A flat seal is wanted between a tank's drain and its screw cap, on a machine that sprays crop chemicals, both water-based and in mineral oil.

It lies in the cap, in a round recess 50.6 mm in diameter and 4 mm deep, behind a thread whose crests stand at about 48 mm. It must stay there when the cap is taken off. The drain's end presses on it with a ring from 44.4 to 47.4 mm in diameter, over a countersunk bore of 34 mm. It also has to hold down, from above, a strainer's rim, 37.7 mm in diameter, which lies flush in the cap's floor; the strainer's body inside is 30 mm. When the cap is hand tight, 1.7 mm is left between drain and floor. The pressure is 0.1 bar. One per machine, 300 machines a year.

Mineral oil rules out EPDM, which swells in it, so the ring is FKM. Its shape is flat and the number small, so it is cut from sheet on a steel-rule die.

A 2 mm sheet squeezed to 1.7 mm gives 15%. The drain's narrow ring does the squeezing, so a hand can reach that, and at 0.1 bar it should be enough.

The outside is 50.8 mm, 0.2 mm over the recess. The ring is therefore lightly pressed in, and the thread's crests in front of it keep it from falling out with the cap.

The inside is 35 mm. That covers the strainer's rim by about 1.3 mm all round and holds it down, yet stays 2.5 mm clear of the strainer's body and outside the 34 mm bore, so it doesn't narrow the flow.

The model, in FreeCAD:

```python
"""Outlet gasket."""

import FreeCAD as App
import Part
from FreeCAD import Vector

GASKET_T = 2
OUTLET_RELIEF = (50.6, 4)
SUMP_FITTING_BORE = 34


def tube(d, wall, length):
    outer = Part.makeCylinder(d / 2, length)
    inner = Part.makeCylinder(d / 2 - wall, length)
    return outer.cut(inner)


outside = OUTLET_RELIEF[0] + 0.2
inside = SUMP_FITTING_BORE + 1
thick = GASKET_T

result = tube(outside, (outside - inside) / 2, thick)
Part.show(result)
```
